Seals a servo motor's encoder cover to a flat metal bracket against hosed water. Coordinates are from the shaft axis, in the joint plane, and repeat every quarter turn unless noted.

- Outer edge of both faces: 60 mm across flats 38.6 wide, corners hollowed R5 about (25, 25).
- Inner edge of the cover's rim: (28, 10.9), (21.7, 10.9), (21.7, 17.2), (15.8, 22.8), (12.2, 22.8), (12.2, 28).
- Top side only: two ribs, 4 wide at x = ±8, reach in to y = 23.4; the left one joins the wall beside it.
- The rim is cut away for screw heads where x exceeds 23.2 and y is 12.4 to 24.
- Collars, 5 mm across at (16, 26.6), hold the faces 0.8 mm apart.
- Left and right only: the encoder's feet, 7 wide about y = 0 and 2.1 high on the bracket, reach out to x = ±27.
- It must stay in the cover while that is lifted into place.
- 100,000 a year.

The collars set the gap at 0.8 mm, so a sheet 1 mm thick is squeezed by a fifth however hard the screws are driven. Its plan follows the rim, including the screw-head notches and the two ribs. Stepped holes take the collars, and where they are widest, at 5.1 mm, 1.25 mm of rubber remains between each hole and the inside, where water coming down a screw must be stopped.

A gasket this narrow is limp: during assembly it could bow out past the rim, or drop out of the cover. Against the first, three lips, 16 mm long, 0.8 thick and 1.2 high, stand up along the inside of the rim on the left, right and bottom. The top has none, because the ribs are in the way. On the left and right they pass the encoder's feet with 0.2 mm to spare.

The lips place the gasket but do not hold it: they stand flush with the rim's inner edge and have no squeeze on the wall. With plain 5.1 mm holes, 0.1 mm loose on the collars, it could still drop out. So the holes narrow to 4.7 mm over the 0.7 mm next to the cover. There they are 0.3 mm tight on the four 5 mm collars, which is ample for a gasket that weighs less than a gram. The 0.3 mm next to the bracket is 5.1 mm wide, so that no rubber is caught under them. The lips rule out cutting it from sheet, so it is pressed from NBR in a closed mould.

The part in FreeCAD (millimetres):

```python
"""Cover gasket."""

import FreeCAD as App
import Part
from FreeCAD import Vector
from math import cos, radians, sin, tan

SIZE = 60
HALF = SIZE / 2
FLAT_HALF = 19.3
RELIEF_CORNER = 20
RELIEF_R = 5
EDGE_R = 2
CASE_SCREW_R = 31
CASE_SCREW_ANGLE = 31
COVER_SCREW_ANGLE = 90 - CASE_SCREW_ANGLE
CASE_SCREW_X = CASE_SCREW_R * cos(radians(CASE_SCREW_ANGLE))
CASE_SCREW_Y = CASE_SCREW_R * sin(radians(CASE_SCREW_ANGLE))
GASKET_T = 1
GASKET_LIP = (0.8, 16, 1.2)  # places the gasket in the cover's rim: thickness, length, height
STOP_D = 5  # collars that take a cover's screws past its gasket
STOP_HOLE = STOP_D + 0.1  # next to the bracket, so that no rubber is caught under the collars
STOP_HOLE_H = 0.3
STOP_GRIP = STOP_D - 0.3  # next to the cover, where the holes grip the collars and hold the gasket
COVER_WALL = 2
CLAMP_RIB = (4, 23.4)  # takes a clamp screw inside the cover: width at the rim, lower edge
HEAD_NOTCH = (23.2, 12.4, 61)  # clears a case screw's head: corner x, y; the third value is for the cover only
HEAD_NOTCH_R = 2.5
HEAD_NOTCH_DRAFT = 4  # as on the walls of the cover's notches
LOBE_WALL = 1.5
COVER_BOSS_R = 3.8  # round the cover screws
COVER_RELIEF = (17.2, 15.8)  # inside of the corner reliefs
CLAMP_SCREW_X = 8


def turned(point, angle):
    """A point of a sketch, turned about the origin."""
    c, s = cos(radians(angle)), sin(radians(angle))
    return (point[0] * c - point[1] * s, point[0] * s + point[1] * c, *point[2:])


def pattern(radius, count, start=0):
    return [turned((radius, 0), start + 360 * k / count) for k in range(count)]


def four_times(corners):
    return [turned(corner, angle) for angle in (0, 90, 180, 270) for corner in corners]


def outline(corners, z=0):
    """A closed wire from corners (x, y), or (x, y, radius) where they are rounded."""
    points = [Vector(corner[0], corner[1], z) for corner in corners]
    rounds = []
    for i, corner in enumerate(corners):
        radius = corner[2] if len(corner) == 3 else 0
        before = (points[i - 1] - points[i]).normalize()
        after = (points[(i + 1) % len(points)] - points[i]).normalize()
        half_angle = before.getAngle(after) / 2
        setback = radius / tan(half_angle)
        middle = points[i] + (before + after).normalize() * (radius / sin(half_angle) - radius)
        rounds.append((points[i] + before * setback, middle, points[i] + after * setback))
    edges = []
    for i, (start, middle, end) in enumerate(rounds):
        if len(corners[i]) == 3:
            edges.append(Part.Arc(start, middle, end).toShape())
        edges.append(Part.LineSegment(end, rounds[(i + 1) % len(rounds)][0]).toShape())
    return Part.Wire(edges)


CASE_CORNERS = four_times([(HALF, FLAT_HALF, EDGE_R), (RELIEF_CORNER, RELIEF_CORNER, RELIEF_R), (FLAT_HALF, HALF, EDGE_R)])
COVER_SCREWS = pattern(CASE_SCREW_R, 4, COVER_SCREW_ANGLE)


def cover_room():
    """The inside of the encoder cover at its rim: it steps round the screws; of the two ribs under the clamp, one runs into a notch's wall."""
    flat, notch_x, notch_y = HALF - COVER_WALL, HEAD_NOTCH[0] - LOBE_WALL, HEAD_NOTCH[1] - LOBE_WALL
    boss_x, boss_y = CASE_SCREW_Y - COVER_BOSS_R, CASE_SCREW_X - COVER_BOSS_R
    corners = four_times([(flat, notch_y, 1), (notch_x, notch_y, 1.5), (notch_x, COVER_RELIEF[0], 2), (COVER_RELIEF[1], boss_y, 2), (boss_x, boss_y, 1.5), (boss_x, flat, 0.9)])
    near, far, low = CLAMP_SCREW_X - CLAMP_RIB[0] / 2, CLAMP_SCREW_X + CLAMP_RIB[0] / 2, CLAMP_RIB[1]
    corners[6:7] = [(far, flat, 0.9), (far, low, 1), (near, low, 1), (near, flat, 1), (-near, flat, 1), (-near, low, 1)]
    return corners


def head_notches(depth):
    """The notches for the case screws' heads; their inner walls lean in by the draft angle."""
    notches = []
    for angle in (0, 90, 180, 270):
        wires = []
        for z in (0, depth):
            inset = z * tan(radians(HEAD_NOTCH_DRAFT))
            x, y = HEAD_NOTCH[0] + inset, HEAD_NOTCH[1] + inset
            corners = [(x, y, HEAD_NOTCH_R - inset), (HALF + 2, y), (HALF + 2, HALF - 6), (x, HALF - 6)]
            wires.append(outline([turned(corner, angle) for corner in corners], z))
        notches.append(Part.makeLoft(wires, True, True))
    return notches


gasket = Part.Face(outline(CASE_CORNERS)).extrude(Vector(0, 0, GASKET_T))
gasket = gasket.cut(Part.Face(outline(cover_room())).extrude(Vector(0, 0, GASKET_T)))
gasket = gasket.cut(head_notches(GASKET_T))

for x, y in COVER_SCREWS:
    gasket = gasket.cut(Part.makeCylinder(STOP_GRIP / 2, GASKET_T + 2, Vector(x, y, -1)))
    gasket = gasket.cut(Part.makeCylinder(STOP_HOLE / 2, STOP_HOLE_H, Vector(x, y, 0)))

thickness, length, height = GASKET_LIP
lip = Part.makeBox(thickness, length, GASKET_T + height, Vector(HALF - COVER_WALL - thickness, -length / 2, 0))
lips = [lip.rotated(Vector(0, 0, 0), Vector(0, 0, 1), angle) for angle in (180, 270, 0)]
gasket = gasket.fuse(lips).removeSplitter()

result = gasket
Part.show(result)
```
